On a glue spraying machine a cable chain follows a bridge back and forth along a flat steel ledge. It needs something to lie in that keeps it straight. Measure from the chain's fixed bracket, along its centre line.

- Chain: 62 mm wide, links 24 mm high. Its bracket has two M4 screws 36 mm apart across the line, which pass on into the ledge.
- The ledge has further M4 threads, 18 mm to each side of the line, 440 mm forward and 255 mm back.
- With the bridge fully forward, the chain lies down as far as 438 mm forward.
- Behind the bracket lie loose cables, which come from a slot in the ledge that begins 291 mm back, and tubes, which come from further back. They must be kept together too.
- A rail's foot stands 50 mm to the left of the line.
- Glue drips and washing water reach it.
- Quantity: 150 a year.

The chain only needs a floor and two low sides, so this is a U-shaped channel of 1 mm DC01, laser cut, bent twice and powder coated.

It is 80 mm wide outside. That leaves 8 mm on each side of the chain and 10 mm to the rail's foot. The sides rise 26 mm from the ledge, about the height of a link lying in the tray, so the chain cannot climb out sideways.

The length is 745 mm. The front end lies 465 mm ahead of the bracket, just beyond the last link that lies down. The rear end stops 280 mm behind it, 11 mm short of the cable slot, so the cables drop straight in.

Six 4.5 mm holes match the threads in the ledge. The middle pair also takes the chain's bracket, so its pull goes into the ledge and not into the thin tray.

CAD program (build123d, mm):

```python
"""Y chain tray, in the machine's coordinates: the bracket's screws lie at y = 775, to each side of the chain's line at x = 685, and the ledge's top is z = 975. Forward is -Y; the rail's foot is on the -X side."""

from build123d import *

SKIN = 1.0
BEND_R = 2
CLEAR = {3: 3.4, 4: 4.5, 5: 5.5, 6: 6.6, 16: 17}  # ISO 273
LEDGE = 975
CHAIN_HOLES = 36
Y_CHAIN_X = 685
Y_CHAIN_FIXED = 775
Y_TRAY_W, Y_TRAY_H, Y_TRAY_FRONT, Y_TRAY_BACK = 80, 26, 310, 1055
Y_TRAY_SCREWS = [(Y_CHAIN_X + side * CHAIN_HOLES / 2, y) for y in (Y_TRAY_FRONT + 25, Y_TRAY_BACK - 25, Y_CHAIN_FIXED) for side in (-1, 1)]
FRONT = Plane.XZ
UNDER = (Align.CENTER, Align.CENTER, Align.MAX)


def folded(points, t, plane, radii=None):
    """The section of a bent sheet: one face runs through the points, and the metal lies on its left."""
    face = [Vector(*p) for p in points]
    ways = [(b - a).normalized() for a, b in zip(face, face[1:])]
    lefts = [Vector(-w.Y, w.X) for w in ways]
    back = [p + (a + b) * (t / (1 + a.dot(b))) for p, a, b in zip(face, lefts[:1] + lefts, lefts + lefts[-1:])]
    with BuildSketch(plane) as sketch:
        Polygon(*face, *back[::-1], align=None)
        for k in range(1, len(face) - 1):
            r = radii[k - 1] if radii else BEND_R
            outer, inner = (face[k], back[k]) if ways[k - 1].cross(ways[k]).Z > 0 else (back[k], face[k])
            fillet(sketch.vertices().sort_by_distance(inner)[0], r)
            fillet(sketch.vertices().sort_by_distance(outer)[0], r + t)
    return sketch.sketch


def holes(plane, points, d, depth):
    """Holes from a plane, against its normal."""
    with Locations(*[plane.location * Pos(*p) for p in points]):
        Cylinder(d / 2, depth, align=UNDER, mode=Mode.SUBTRACT)


Y = Vector(0, 1, 0)

x0, x1, top = Y_CHAIN_X - Y_TRAY_W / 2, Y_CHAIN_X + Y_TRAY_W / 2, LEDGE + Y_TRAY_H
with BuildPart() as tray:
    extrude(folded([(x0, top), (x0, LEDGE), (x1, LEDGE), (x1, top)], SKIN, FRONT.offset(-Y_TRAY_FRONT)), Y_TRAY_BACK - Y_TRAY_FRONT, Y)
    holes(Plane.XY.offset(LEDGE + SKIN), Y_TRAY_SCREWS, CLEAR[4], SKIN)

result = tray.part
```
